- The pressure-tight plate of an autoclave's side-hung door, which users move with one hand. 600 a year.
- Datum: the disc's axis and its face toward the chamber.
- Chamber rim: 430 mm outside, 380 mm bore, 3 mm from the datum face when locked.
- Gasket: a silicone ring. Its foot is 9.8 mm wide, from radius 200.6 to 210.4 mm, and 8 mm high. It must come out by hand for cleaning.
- Door frame: four steel blocks, each 30 x 22 mm, at 125 mm to each side and 126 mm above and below the axis. Their faces are 22 mm from the datum face. M8 screws come through them.
- A sheet liner lies 23 mm from the datum face.
- Load: 2.8 bar inside a mean seal radius of 196 mm, 34 kN in all. The test is at 4.2 bar.
- Steam at 134 °C; wiped with detergent or ethanol.

34 kN pushes on the disc, and only four blocks hold it. I turn it from 316L plate, 430 mm across like the chamber's rim.

- **Rim, 22 mm thick:** it fills the distance to the blocks. The M8 holes are 17 mm deep to their tips and stop nearly 5 mm short of the steam side.
- **Middle, 13 mm thick:** the steam side is hollowed 9 mm. The back is a shallow dome, sunk inside the rim so that it stays off the liner. Together the hollows remove about 0.76 litres, or 6 kg that the user needn't swing.
- **Strength:** as a flat plate on the blocks' circle, the middle sees 1.24 x 0.28 x 177² / 13² = 64 MPa, and 97 MPa in the test. Four blocks aren't a full circle, so the pressure test must confirm it.
- **Groove:** 9 mm wide and 8 mm deep. It squeezes the gasket's foot by 0.8 mm, which holds it but lets a hand pull it out.

The model, in OpenSCAD:

```openscad
// Door disc. z = 0 is the face toward the chamber.

$fn = 96;

RING_R = 215;
DISC_T = 22;
DISH = [180, 9];    // [radius, rise]
DOME = [160, 7];    // [radius, rise]
GROOVE = [201, 210];
GROOVE_DEPTH = 8;
LEVELS = [-126, 126];
BLOCKS = [for (y = LEVELS, x = [-125, 125]) [x, y]];
ARC_STEPS = 24;
eps = 0.01;

function cap_radius(cap) = (pow(cap[0], 2) + pow(cap[1], 2)) / (2 * cap[1]);

// Arc from the crown on the axis out to the rim at height z
function cap_arc(cap, z) =
    let (R = cap_radius(cap), sweep = asin(cap[0] / R))
    [for (i = [0:ARC_STEPS])
        let (a = sweep * i / ARC_STEPS)
        [R * sin(a), z + cap[1] - R * (1 - cos(a))]];

function reversed(pts) = [for (i = [len(pts) - 1:-1:0]) pts[i]];

module disc() {
    rotate_extrude($fn = 360)
        polygon(concat(
            cap_arc(DISH, 0),
            [
                [GROOVE[0], 0],
                [GROOVE[0], GROOVE_DEPTH],
                [GROOVE[1], GROOVE_DEPTH],
                [GROOVE[1], 0],
                [RING_R - 1, 0],
                [RING_R, 1],
                [RING_R, DISC_T - 1],
                [RING_R - 1, DISC_T],
                [DOME[0] + DOME[1], DISC_T]
            ],
            reversed(cap_arc(DOME, DISC_T - DOME[1]))
        ));
}

// Tapped hole going down from z = 0, with its core drilled deeper to a point
module blind_tap(d, pitch, depth) {
    core = round((d - pitch) * 10) / 10;
    drilled = depth + 2 * pitch;
    rotate_extrude()
        polygon([
            [0, eps],
            [0, -drilled - 0.3 * core],
            [core / 2, -drilled],
            [core / 2, -depth],
            [d / 2, -depth],
            [d / 2, eps]
        ]);
}

difference() {
    disc();
    for (p = BLOCKS)
        translate([p[0], p[1], DISC_T])
            blind_tap(8, 1.25, 12.5);
}
```
